- The catch wheel of a robot joint's safety brake. When power drops, a pin springs in and stops it.
- Datum: the motor shaft's axis.
- Shaft: 23 mm across. The wheel must turn freely on it.
- Friction linings on both faces, 23.4 inside and 34 outside, clamp the wheel and slip at up to 4.7 N·m. The brake's stack leaves 1.5 mm between them.
- Pin: 4 mm across, moving radially. Its tip is at radius 21.6 when withdrawn and 18.6 when engaged.
- The pin must catch within 60° of turn.
- Dry, indoors, with stops at up to 3030 rpm.
- 1500 needed each year.

The pin needs gaps to fall into and something tough to stop. Six arms, 60° apart, meet the catching angle. Each is 4 mm wide, which leaves wide gaps for the 4 mm pin.

The arms end at radius 21, clear of the withdrawn pin by 0.6 and overlapped by 2.4 when it is in. The hub is 35 across, so the linings bear on it fully and the pin's tip stays 1.1 away. The 23.2 bore turns freely on the shaft.

At the tip 4.7 N·m is 224 N. On a 3.5 mm arm of 4 × 1.5 mm that bends the root to about 200 N/mm², which 301 spring steel bears with ease. Root fillets of 1 mm soften the corner.

That is the load while the linings slip. The first knock is harder, for they don't cushion the wheel's own 7 g. At 3030 rpm it carries 0.09 J, and the slipping linings push on with their 224 N all the while. Even if pin and mount spring back by 0.8 mm, the load peaks at about 670 N and the root sees about 590 N/mm². If they give less, it is more. Repeated stops from full speed must show that the arms stay straight before the wheel goes into series.

A flat profile suits laser cutting from 1.5 mm sheet. Tumbling takes off burrs that would score the linings.

The model, in build123d:

```python
"""Brake star large."""

from math import hypot
from types import SimpleNamespace as Sizes
from build123d import *

BEARINGS = {"6804": Sizes(d=20, outer=32, width=7, race=23.8), "6805": Sizes(d=25, outer=37, width=7, race=28.8), "6004": Sizes(d=20, outer=42, width=12, race=27),
            "6701": Sizes(d=12, outer=18, width=4, race=13.8), "6703": Sizes(d=17, outer=23, width=4, race=18.8)}
BRAKE = Sizes(seat=3, washer=1, lining=0.5, star=1.5, shim=0.3, circlip=1.2, arms=6, flat=0.7)
TAIL_LARGE = Sizes(name="large", bearing="6805", bore=19, tube=18, tube_bore=13, tube_thread=16, tube_bearing="6703", ring=42, clutch=34, spacer_r=38, board=92)


def clutch_seat(tail):
    return BEARINGS[tail.bearing].d - 2


tail = TAIL_LARGE

with BuildPart() as star:
    with BuildSketch() as sketch:
        with PolarLocations(tail.ring / 4, BRAKE.arms):
            Rectangle(tail.ring / 2, 4)
        Circle(tail.ring / 2, mode=Mode.INTERSECT)
        Circle(tail.ring / 2 - 3.5)
        fillet([v for v in sketch.vertices() if abs(hypot(v.X, v.Y) - tail.ring / 2 + 3.5) < 0.01], 1)
        Circle(clutch_seat(tail) / 2 + 0.1, mode=Mode.SUBTRACT)
    extrude(amount=BRAKE.star)

result = star.part
```
